For a motor encoder's cable: a five-pin receptacle that screws to a metal cover and keeps water out. 30,000 a year. Datum is the cover's flat, z = 0, with y along the motor, in mm.

- Cover: flat about 13 wide and 18 long; a wire hole 7 across in its middle, with a seat 9.7 across and 0.8 deep for a 7 x 1 O-ring. Threads M1.6 at (0, ±6.7) fix the receptacle.
- Plug (fixed): goes round a shroud 7 x 8.6 that ends at z = 5.8. Its own M2 screws reach the cover's threads at (4.6, 6.2) and (-4.6, -6.2), and carry a 50 N pull.
- Five headed pins, 0.8 across with a 1.4 collar, at (0, 0) and (±1.3, ±1.9), tips at z = 4.8. Wires are soldered to their tails below.
- The plug must not fit the wrong way round.
- Signals are 5 V. The cover reaches about 95 °C.

The plug's pull goes straight into the cover's threads, so this piece only has to place five pins and press on a seal. It is PBT with 30 % glass, moulded round the pins, whose collars anchor them in the floor.

A thin base, 13 x 17 and 1.2 high, spreads over the flat and covers the O-ring's seat. Tightening the two M1.6 screws closes that seat to 0.8 and squeezes the 1 mm cord by a fifth. The plug's screws pass through plain 2.2 holes.

The base alone is too thin to hold the pins. A round spigot, 6.8 across, therefore reaches 1 mm down into the wire hole. It thickens the floor where the pins stand, and also centres the O-ring. The ring's bore is 0.2 wider than the spigot, so a smear of grease must hold it there during assembly.

The shroud's walls are about 1 mm thick and taper by half a degree outside and one degree inside. They stand 1 mm higher than the pins and protect them. A small key on one inner wall stops a reversed plug.

The model, in CadQuery:

```python
"""Encoder receptacle."""

import cadquery as cq

CLEARANCE = {1.6: 1.8, 2: 2.2, 2.5: 2.7, 3: 3.4}
PIN_D = 0.8
HARNESS_HOLE = 7
SIGNAL_BASE = (13, 17, 1.2)
SIGNAL_SHROUD = (7, 8.6, 5.8)
SIGNAL_PINS = [(-1.3, 1.9), (-1.3, -1.9), (0, 0), (1.3, -1.9), (1.3, 1.9)]
SIGNAL_SCREWS = [(0, 6.7), (0, -6.7)]
SIGNAL_PLUG_SCREWS = [(4.6, 6.2), (-4.6, -6.2)]
PIN_FLOOR, PIN_NOSE, PIN_COLLAR, PIN_TAIL = 2, 5.6, (1.4, 0.8, 1.2), 2
PLASTIC_DRAFT, ROOT_R = 1, 0.3
SIGNAL_SINK = PIN_FLOOR - SIGNAL_BASE[2]


def step_down(d, next_d, z):
    return [(d / 2, z), (next_d / 2, z)]


def rounded(w, h, r):
    return cq.Sketch().rect(w, h).vertices().fillet(r)


def cored(outline, z0, z1, angle, r):
    """A drafted pocket's room, with the edge of its floor rounded."""
    return (
        cq.Workplane("XY", origin=(0, 0, z0))
        .workplane(invert=True)
        .placeSketch(outline)
        .extrude(z0 - z1, taper=angle)
        .faces("<Z")
        .edges()
        .fillet(r)
    )


PIN_SIDE = [(PIN_D / 2, -PIN_TAIL), *step_down(PIN_D, PIN_COLLAR[0], PIN_COLLAR[1]), *step_down(PIN_COLLAR[0], PIN_D, PIN_COLLAR[2]), (PIN_D / 2, PIN_NOSE - 0.4), (PIN_D / 3, PIN_NOSE)]


def make_contact_pin():
    return (
        cq.Workplane("XZ")
        .polyline([*PIN_SIDE, (0, PIN_NOSE), (0, -PIN_TAIL)])
        .close()
        .revolve(360, (0, 0), (0, 1))
    )


(w, length, base), (shroud_w, shroud_l, top) = SIGNAL_BASE, SIGNAL_SHROUD

shroud = (
    cq.Workplane("XY", origin=(0, 0, base))
    .placeSketch(rounded(shroud_w, shroud_l, 0.6))
    .extrude(top - base, taper=0.5)
)
shroud_root = cq.selectors.BoxSelector(
    (-shroud_w / 2 - 0.1, -shroud_l / 2 - 0.1, base - 0.1),
    (shroud_w / 2 + 0.1, shroud_l / 2 + 0.1, base + 0.1),
    boundingbox=True,
)
receptacle = (
    cq.Workplane("XY")
    .placeSketch(rounded(w, length, 1.8))
    .extrude(base, taper=PLASTIC_DRAFT)
    .union(shroud)
    .edges(shroud_root)
    .fillet(ROOT_R)
    .cut(cored(rounded(shroud_w - 2.1, shroud_l - 1.8, 0.45), top, base, PLASTIC_DRAFT, ROOT_R))
)

# centres the O-ring
ring_boss = cq.Workplane("XY").circle(HARNESS_HOLE / 2 - 0.1).extrude(-(SIGNAL_SINK + 0.2))
# key for the plug
key = cq.Solid.makeCone(0.6, 0.5, top - base - 1, pnt=cq.Vector(0, 0.95 - shroud_l / 2, base))
receptacle = receptacle.union(ring_boss).union(cq.Workplane(obj=key))

pin = make_contact_pin()
for x, y in SIGNAL_PINS:
    receptacle = receptacle.cut(pin.translate((x, y, -SIGNAL_SINK)))

for d, places in ((1.6, SIGNAL_SCREWS), (2, SIGNAL_PLUG_SCREWS)):
    receptacle = (
        receptacle.copyWorkplane(cq.Workplane("XY", origin=(0, 0, base)))
        .pushPoints(places)
        .hole(CLEARANCE[d])
    )

result = receptacle
```
